This hood closes the top of a linear carriage, 96 x 48 mm, under a tool plate. Heights are below the plate, lengths from the carriage's centre. The plate rests on six pads, 14 x 6 mm, 26 mm apart in two rows 21 mm either side, which come through the hood. It is carried 3 mm down, where M2.5 threads lie 13 mm along and 21 mm across. Loose roller pins, 45 mm long, lie across the carriage 45 mm either way, 8.8 mm down, and mustn't slide out. A 33 mm wide sealing strip enters at both ends 12.3 mm down, and strip clamps with screw heads up to 9.9 mm down pass under the ends. A 15 mm wide sensor flag is screwed to one side, 24 mm out, from 5.7 mm down. An end plate comes within 57 mm. Dry, dusty hall; 1000 a year.

At 1000 a year, a thin shell with this many openings is best moulded. I use ABS, with 1.6 mm walls, a 2 mm roof and 1° draft.
- Every opening runs through the roof or is open at the lower rim, so core and cavity form them all and the mould needs no slides.
- The roof lies 1 mm below the tool plate, so the pads alone carry it. Their windows leave 0.2 mm all round at the top, where the draft makes them narrowest.
- The hood is 113 mm long, 0.5 mm short of the end plate at worst. Its noses taper to 43 mm wide.
- The side walls stand less than 1 mm from the roller pins' ends and keep them in.
- The strip's gates are 34 mm wide and reach up to 9.6 mm below the plate, just over the clamps' screw heads.
- Both sides have a 21 mm bay for the flag, so the hood fits either way round.
- Four countersinks take flat screws, as the tool plate passes close above.

The model, in FreeCAD:

```python
"""Carriage cover. x runs along the carriage from its centre, z up; the tool plate's underside lies at z = 60."""

import math

import FreeCAD as App
import Part
from FreeCAD import Vector

CLEAR = {2.5: 2.9, 3: 3.4, 4: 4.5}  # clearance holes
CSINK = {2.5: 5.8, 3: 6.9}  # countersinks for ISO 10642
PAD_Z = 60
PAD_L = 14
PAD_W = 6
PAD_PITCH = 26
PAD_Y = 21
TABLE_UNDER = 48.2
COVER_L, COVER_FLAT, COVER_W, COVER_TIP_W = 113, 84, 52, 43
COVER_Z, COVER_TOP, COVER_TIP_Z = TABLE_UNDER, 59, 53.5
COVER_WALL, COVER_ROOF, DRAFT = 1.6, 2, 1
GATE_W, GATE_Z = 34, 50.4  # lets the strip into the nose
BAY_L, BAY_Z, BAY_CORNER = 21, 54.7, 2.5  # leaves the flag's seat free


def pair(span):
    return (-span / 2, span / 2)


def grid(a, b):
    return [(u, v) for u in pair(a) for v in pair(b)]


def mirrored(half):
    """The corners of one half, followed by their image across the upright axis."""
    return half + [(-u, v) for u, v in reversed(half)]


def outline(points):
    """A face through points."""
    return Part.Face(Part.makePolygon(points + points[:1]))


def inset(corners, distance):
    """The corners of a convex, counterclockwise outline, with its sides moved inwards."""
    moved = []
    for i, (x, y) in enumerate(corners):
        x0, y0 = corners[i - 1]
        x1, y1 = corners[(i + 1) % len(corners)]
        n0 = Vector(y0 - y, x - x0, 0).normalize()
        n1 = Vector(y - y1, x1 - x, 0).normalize()
        shift = (n0 + n1) * (distance / (1 + n0.dot(n1)))
        moved.append((x + shift.x, y + shift.y))
    return moved


def drafted(corners, height):
    """A solid that rises from COVER_Z and narrows by DRAFT on every side."""
    narrowed = inset(corners, height * math.tan(math.radians(DRAFT)))
    low = [Vector(x, y, COVER_Z) for x, y in corners]
    high = [Vector(x, y, COVER_Z + height) for x, y in narrowed]
    faces = [outline(low), outline(high)]
    for i in range(len(low)):
        faces.append(outline([low[i - 1], low[i], high[i], high[i - 1]]))
    solid = Part.Solid(Part.Shell(faces))
    if solid.Volume < 0:
        solid.reverse()
    return solid


def countersunk(size, depth, x, y, z):
    sink = (CSINK[size] - CLEAR[size]) / 2
    hole = Part.makeCylinder(CLEAR[size] / 2, depth, Vector(x, y, z - depth))
    cone = Part.makeCone(CLEAR[size] / 2, CSINK[size] / 2, sink, Vector(x, y, z - sink))
    return hole.fuse(cone)


PADS = [(PAD_PITCH * k, y) for k in (-1, 0, 1) for y in pair(2 * PAD_Y)]
COVER_SCREWS = grid(PAD_PITCH, 2 * PAD_Y)


def cover_body(wall=0, roof=0):
    """The carriage cover's outside or, with wall and roof, the room in it."""
    nose = (COVER_L - COVER_FLAT) / 2
    plan = mirrored([(COVER_FLAT / 2, -COVER_W / 2), (COVER_L / 2, -COVER_TIP_W / 2), (COVER_L / 2, COVER_TIP_W / 2), (COVER_FLAT / 2, COVER_W / 2)])
    side = mirrored([(COVER_L / 2 + nose, 0), (COVER_L / 2 + nose, 2 * COVER_TIP_Z - COVER_TOP - roof), (COVER_FLAT / 2, COVER_TOP - roof)])
    body = drafted(inset(plan, wall), PAD_Z - COVER_Z)
    profile = outline([Vector(x, -COVER_W, z) for x, z in side])
    return body.common(profile.extrude(Vector(0, 2 * COVER_W, 0)))


def cover_room(beyond=0):
    """All that the mould's core forms: the room, the pads' windows, and the strip's gates and the flag's bay, which run out beyond the walls."""
    window = COVER_W / 2 - COVER_WALL - PAD_Y
    room = cover_body(COVER_WALL, COVER_ROOF)
    room = room.makeFillet(COVER_WALL / 4, [e for e in room.Edges if e.CenterOfMass.z > COVER_Z + 0.1])

    l, w = PAD_L / 2 + window - PAD_W / 2, window
    windows = [
        drafted([(x - l, y - w), (x + l, y - w), (x + l, y + w), (x - l, y + w)], COVER_TOP - COVER_Z)
        for x, y in PADS
    ]

    reach = COVER_L / 2 + beyond
    corners = mirrored([(GATE_W / 2 + 0.2, COVER_Z), (GATE_W / 2, GATE_Z)])
    gates = outline([Vector(-reach, y, z) for y, z in corners]).extrude(Vector(2 * reach, 0, 0))

    reach = COVER_W / 2 + beyond
    corners = mirrored([(BAY_L / 2 + 0.4, COVER_Z), (BAY_L / 2, BAY_Z)])
    bay = outline([Vector(x, -reach, z) for x, z in corners]).extrude(Vector(0, 2 * reach, 0))
    bay = bay.makeFillet(BAY_CORNER, [e for e in bay.Edges if e.CenterOfMass.z > BAY_Z - 0.1 and abs(e.CenterOfMass.x) > 1])

    return room.fuse(windows + [gates, bay]).removeSplitter()


cover = cover_body().cut(cover_room())
cover = cover.cut([countersunk(2.5, COVER_ROOF, x, y, COVER_TOP) for x, y in COVER_SCREWS])

result = cover.removeSplitter()
Part.show(result)
```
